- Drum that an extension spring bends round, so that it turns a measuring arm on a steady radius over 44° of swing.
- Datum: the shaft's axis and the collar's front face.
- Shaft: 15.97 mm in diameter, with a flat 1 mm deep and 8 mm long, centred 5 mm behind the front face.
- Spring: 9 mm outside, 49 N as fitted, 70 N at the far end of the swing, 75 N at most. About 0.9 N m is wanted as fitted.
- The spring ends in an open hook, 6.4 mm inside, that slips sideways onto its anchor.
- The collar must not turn or slide on the shaft, and must come off with a hex key.
- Dry indoor use.
- 400 a year.

The torque sets the diameter. 0.9 N m from 49 N needs a radius of about 18 mm to the spring's centre line; taking off half the spring's 9 mm leaves 13.5 mm, so the collar is 27 mm in diameter. Because the spring wraps round it, that radius stays the same as the arm swings. The torque still rises with the spring's pull, from 0.88 N m at 49 N to 1.26 N m at 70 N.

It is 10 mm wide, just more than the spring. Aluminium 6061-T6 is turned and bored from bar; it carries little, and 5.5 mm of wall gives an M5 thread about seven turns.

Two radial M5 holes stand 120° apart. The screw in the first bears on the shaft's flat and is also the spring's anchor, so one screw both locks the collar and takes the hook. The screw in the second presses on the round shaft and takes up the play. All edges of bore and rim have 0.5 mm chamfers.

The part in build123d (millimetres):

```python
"""Spring collar. The shaft's axis is z; the origin lies at mid-width, so the front face is on z = 5."""

from build123d import *

UP = (Align.CENTER, Align.CENTER, Align.MIN)
LEAD_IN = 0.5
SHAFT_D = 16
COLLAR_D, COLLAR_W = 27, 10
COLLAR_SCREW_STEP = -120

with BuildPart() as collar:
    Cylinder(COLLAR_D / 2, COLLAR_W)
    Hole(SHAFT_D / 2)
    chamfer(collar.edges().filter_by(GeomType.CIRCLE), LEAD_IN)
    with Locations(Rot(0, 0, 0), Rot(0, 0, COLLAR_SCREW_STEP)):
        Cylinder(5 / 2, COLLAR_D, rotation=(0, 90, 0), align=UP, mode=Mode.SUBTRACT)

result = collar.part
```
